When someone pushes our serving robot, it can rock past its castors. I want four small feet under the base plate that reach the floor first and stop it from going over.

The plate's underside is the datum, and the floor lies 24 mm below it. A foot should touch once the plate has come down 6 mm at that place, and otherwise stay clear of tile joints and floor tape. Each is held at an M5 tapped hole in the 6 mm plate.

Two feet share the loaded robot, so count on 300 N each, often while sliding. The floor is the customer's polished tile and must not be scratched. We need 800 a year.

Acetal slides on tile without scratching it and is not hurt by mop water. The foot is a plain round, so it is turned from 18 mm bar. It is 18 mm tall, which leaves the 6 mm gap.

One M5 screw holds it through a 5.5 mm bore. The head must never reach the tile, so it sits in a 9.5 mm counterbore, 7.5 mm deep. A 5 mm head then lies 2.5 mm inside the end face, and that much can wear away first. The remaining 10.5 mm under the head lets a 16 mm screw use 5.5 mm of the plate's thread.

The lower edge has a 2.5 mm chamfer, so it rides over joints. The ring left at the end has 62 mm², which gives about 5 N/mm² under 300 N when flat.

CAD program (CadQuery, mm):

```python
"""Skid. z runs down from the chassis; the screw's head lies sunk."""

import cadquery as cq

PLATE_Z = 24
SKID_D = 18
SKID_GAP = 6
SKID_WEB = 10.5


def skid_profile():
    r, height = SKID_D / 2, PLATE_Z - SKID_GAP
    return [(4.75, height), (r - 2.5, height), (r, height - 2.5), (r, 0), (2.75, 0), (2.75, SKID_WEB), (4.75, SKID_WEB)]


result = cq.Workplane("XZ").polyline(skid_profile()).close().revolve(360, (0, 0, 0), (0, 1, 0))
```
